- Holds one end of a lying plastic sample tube, which is pressed in from above and pulled out upward by hand.
- Datum: the middle of the clip's seat on a flat deck; x along the tube, y across, z up.
- Tube: body 16 to 17 mm, centred on y = 0, with straight wall for at least 6.5 mm each side of x = 0. Its cap, up to 23.5 mm across, overhangs the deck and must clear it by 2 mm.
- Deck: two 2.5 mm rivets at y = ±3.75 mm, heads up, 4.5 mm across. An anvil must reach the heads from the side while the ends are set.
- Next clips: identical, as near as 26 mm away in y. They must not touch, even while a tube passes.
- Force: 20 N at most to insert or release; at least 1.5 N of endwise grip.
- 4 to 70 °C, 70% ethanol, constant load.
- Quantity: 16,000 a year.

Constant load at 70 °C would make a plastic jaw creep, so this is spring steel strip, 7.5 x 0.4 mm. At 16,000 a year a multi-slide tool pays. The strip is formed soft, then hardened, tempered, phosphated and lacquered.

The jaw must open about 7 mm a side, which takes length. From a 12 mm pad the foot lifts at 10 degrees, loops back at each end and returns as a shoulder before it rises into the jaw. That puts about 101 mm of strip into a 25 mm foot, 1 mm short of the next clip's.

The program draws the clip empty, as formed. Formed to the shape in which it sits on a 16.2 mm tube, it would not grip such a tube at all, and the brief asks for 1.5 N. So each loop is bent 6.5 degrees further, to 151.5 instead of 145 degrees, which brings the jaws inward. Each then presses on the tube with about 5 N, which at a friction of 0.2 gives about 2 N of endwise grip.

The waists stop the tube with its axis 14.7 mm up, so the cap clears the deck by 3 mm and the anvil has room beneath. The throat is 6.7 mm with a tube seated, and about 1.7 mm when the clip is empty. A 5 mm neck radius and a steep lip, at 61.5 degrees when empty and 55 with a tube seated, keep the tube from wedging; I estimate 8 to 16 N, to be tested. The lip ends in a curl with rounded corners, which spares gloves.

CAD program (CadQuery, mm):

```python
"""Clip, drawn empty, as formed. The sizes below are for its seat on a 16.2 mm tube; PRELOAD then bends each loop further, to grip."""

from math import cos, radians, sin
import cadquery as cq

RIVET_PITCH = 7.5  # two rivets keep each clip square to its tube
CLIP_W, CLIP_FOOT = 7.5, 25
CLIP_T, CLIP_HOLE = 0.4, 2.6
PAD, RAMP_RISE = 12, 10  # the foot lifts off the plate beside its pad, so that it springs too
CLIP_BORE = 16.2  # sprung seat for the standard 15 mL conical tube, whose wall tapers from 16.9
LOOP_R, BEND_R, JAW_R = 2.2, 1.8, (CLIP_BORE + CLIP_T) / 2  # at the middle of the strip
SHOULDER_RISE = 25  # degrees over the level
JAW_BELOW = 35  # degrees of wrap under the tube's axis, where the waists stop the tube
JAW_ABOVE = 48  # degrees of wrap over it, to the throat between the necks
NECK_R, LIP_RISE = 5, 55  # a wide neck and a steep lip lead the tube in without wedging
LINK, LIP = 0.5, 4.5  # flats beside the jaw and after the curl, and along the slope of the lip
LIP_CORNER = 1  # spares gloves
PRELOAD = 6.5  # degrees that each loop is formed further than it sits
lift, rise, below = radians(RAMP_RISE), radians(SHOULDER_RISE), radians(JAW_BELOW)
loop_y = (CLIP_FOOT - CLIP_T) / 2 - LOOP_R
RAMP = (loop_y + (LOOP_R - BEND_R) * sin(lift) - PAD / 2) / cos(lift)
waist_y = (JAW_R + BEND_R) * cos(below) - LINK * sin(below)
SHOULDER = (loop_y + (LOOP_R + BEND_R) * sin(rise) - waist_y) / cos(rise)
CLIP_BENDS = [  # from the pad's middle outward: flat before the bend, angle, radius
    (PAD / 2, RAMP_RISE, BEND_R),
    (RAMP, 180 - RAMP_RISE - SHOULDER_RISE + PRELOAD, LOOP_R),
    (SHOULDER, SHOULDER_RISE - JAW_BELOW - 90, BEND_R),
    (LINK, JAW_BELOW + JAW_ABOVE, JAW_R),
    (LINK, LIP_RISE - JAW_ABOVE - 90, NECK_R),
    (LIP, -LIP_RISE, BEND_R),
]


def bend_point(bend, part, offset):
    """Point at a part (0 to 1) of a bend, offset to the left of the strip's middle."""
    y, z, radius, heading, angle = bend
    direction = radians(heading + part * angle)
    return (y + (radius - offset) * sin(direction), z - (radius - offset) * cos(direction))


bends = []  # centre, radius (negative to the right), heading before the bend, angle
end, heading = (0, CLIP_T / 2), 0
for flat, angle, radius in CLIP_BENDS:
    direction = radians(heading)
    signed_radius = radius if angle > 0 else -radius
    y = end[0] + flat * cos(direction) - signed_radius * sin(direction)
    z = end[1] + flat * sin(direction) + signed_radius * cos(direction)
    bends.append((y, z, signed_radius, heading, angle))
    end, heading = bend_point(bends[-1], 1, 0), heading + angle

# out along one side of the strip, and back along the other
half = cq.Workplane("YZ").moveTo(0, 0)
for bend in bends:
    start, middle, stop = [bend_point(bend, part, -CLIP_T / 2) for part in (0, 0.5, 1)]
    half = half.lineTo(*start).threePointArc(middle, stop)
half = half.polarLine(LINK, heading).polarLine(CLIP_T, heading + 90)
for bend in reversed(bends):
    start, middle, stop = [bend_point(bend, part, CLIP_T / 2) for part in (1, 0.5, 0)]
    half = half.lineTo(*start).threePointArc(middle, stop)
half = half.lineTo(0, CLIP_T).close().extrude(CLIP_W / 2, both=True)

clip = half.mirror("XZ", union=True)
corners = [edge for edge in clip.edges().vals() if round(edge.Length(), 2) == CLIP_T]  # at the strip's ends
clip = clip.newObject(corners).fillet(LIP_CORNER)
holes = cq.Workplane("XY").rarray(1, RIVET_PITCH, 1, 2).circle(CLIP_HOLE / 2).extrude(CLIP_T)

result = clip.cut(holes)
```
